Through the middle of a rotary motor runs a clear 20 mm passage, and this part lines it and carries the encoder disc. It turns with the cup above at up to 300 rpm. Heights count from the machine bed. The cup offers a flat boss 46 mm across at 73.5, with a 24 mm bore going 5.1 mm further up; its top face must show no fixings.

The disc has a 25.4 mm hole, is 1 mm thick with its underside at 20, and must be able to shift 0.15 mm each way for centring before an M25 × 1 nut locks it from below. A fixed ring of 49 mm bore surrounds the upper end, a fixed board of 27 mm bore lies at 12.4 to 14, and a cover with a 24.4 mm hole closes the bottom up to 3. It carries only its own weight and the disc's; 800 a year.

The disc has to run square to the axis, so seat, thread, bore and spigot are cut in one chucking, from S235 bar, then nickel plated with the fits masked.

The spigot is 24.02 mm for a light press in the cup. A flange 44 mm across and 3 mm thick squares the tube on the boss and takes four M3 from inside, so nothing shows on top. It clears the fixed ring by 2.5 mm.

The disc's seat is 25.1 mm, which gives the 0.15 mm of shift each way, and the 30 mm body above forms its shoulder. A relief between seat and thread lets the threading tool run out. Below the thread the tube narrows to 23.4 mm. That passes the board with 1.8 mm, but the thread's lead-in cone starts at 13.5 and cuts this to 1.3 mm at the board's top face. The tail passes the cover with 0.5 mm, small enough to keep a 1 mm wire out, and leaves a 1.7 mm wall. It ends 1 mm above the bed.

The part in FreeCAD (millimetres):

```python
"""Centre tube. Carries the encoder disc. Pressed and screwed into the cup from inside, not turned in one with it"""

import FreeCAD as App
import Part
from FreeCAD import Vector
from math import cos, radians, sin

EDGE = 0.5                  # edge break and lead-in
BORE_D = 20                 # runs right through
CLEARANCE = {2.5: 2.9, 3: 3.4, 5: 5.5}
PRESS = 0.01
BOSS_Z = 73.5
TUBE_SPIGOT_D, TUBE_SPIGOT_L = 24, 5                      # pressed in; it ends 0.1 short of the end of the cup's 24 bore
TUBE_FLANGE_D = 44
TUBE_FLANGE_T = 3
TUBE_PCD = 37
TUBE_SCREWS = 4
TUBE_D, TUBE_TAIL_D, TUBE_END_Z = 30, 23.4, 1
DISC_ID = 25.4
DISC_T = 1
DISC_Z = 20
DISC_TRAVEL = 0.15          # each way, to centre its track on the bearing's axis
NUT_THREAD = 25
NUT_L = 5.5
THREAD_RELIEF = 1.6
DISC_SEAT_R, TUBE_SPIGOT_R = DISC_ID / 2 - DISC_TRAVEL, TUBE_SPIGOT_D / 2 + PRESS
TUBE_SECTION = [(BORE_D / 2, TUBE_END_Z, 0.3), (TUBE_TAIL_D / 2, TUBE_END_Z, 0.3), (TUBE_TAIL_D / 2, DISC_Z - NUT_L - 1),
                (NUT_THREAD / 2, DISC_Z - NUT_L - 0.2), (NUT_THREAD / 2, DISC_Z - THREAD_RELIEF + 0.1),
                (TUBE_TAIL_D / 2, DISC_Z - THREAD_RELIEF + 0.1), (TUBE_TAIL_D / 2, DISC_Z + 0.1), (DISC_SEAT_R, DISC_Z + 0.1),
                (DISC_SEAT_R, DISC_Z + DISC_T), (TUBE_D / 2, DISC_Z + DISC_T), (TUBE_D / 2, BOSS_Z - TUBE_FLANGE_T),
                (TUBE_FLANGE_D / 2, BOSS_Z - TUBE_FLANGE_T, 0.3), (TUBE_FLANGE_D / 2, BOSS_Z, 0.3),
                (TUBE_SPIGOT_R, BOSS_Z), (TUBE_SPIGOT_R, BOSS_Z + TUBE_SPIGOT_L, EDGE),
                (BORE_D / 2, BOSS_Z + TUBE_SPIGOT_L)]


def polar(r, angle):
    return r * cos(radians(angle)), r * sin(radians(angle))


def circle_of(pcd, count, start=0):
    return [polar(pcd / 2, start + k * 360 / count) for k in range(count)]


TUBE_SPOTS = circle_of(TUBE_PCD, TUBE_SCREWS)


def chamfered(section):
    """The corners of a turned section, each chamfer replaced by its two ends."""
    points = []
    for k, (r, z, *size) in enumerate(section):
        corner = Vector(r, 0, z)
        for near in (section[k - 1], section[(k + 1) % len(section)]) if size else ():
            way = Vector(near[0] - r, 0, near[1] - z).normalize() * size[0]
            points.append(corner + way)
        if not size:
            points.append(corner)
    return points


def half_section(section):
    points = chamfered(section)
    return Part.Face(Part.makePolygon(points + points[:1]))


tube = half_section(TUBE_SECTION).revolve(Vector(0, 0, 0), Vector(0, 0, 1), 360)
holes = [Part.makeCylinder(CLEARANCE[3] / 2, TUBE_FLANGE_T + 2, Vector(x, y, BOSS_Z - TUBE_FLANGE_T - 1))
         for x, y in TUBE_SPOTS]
tube = tube.cut(holes)

result = tube
Part.show(result)
```
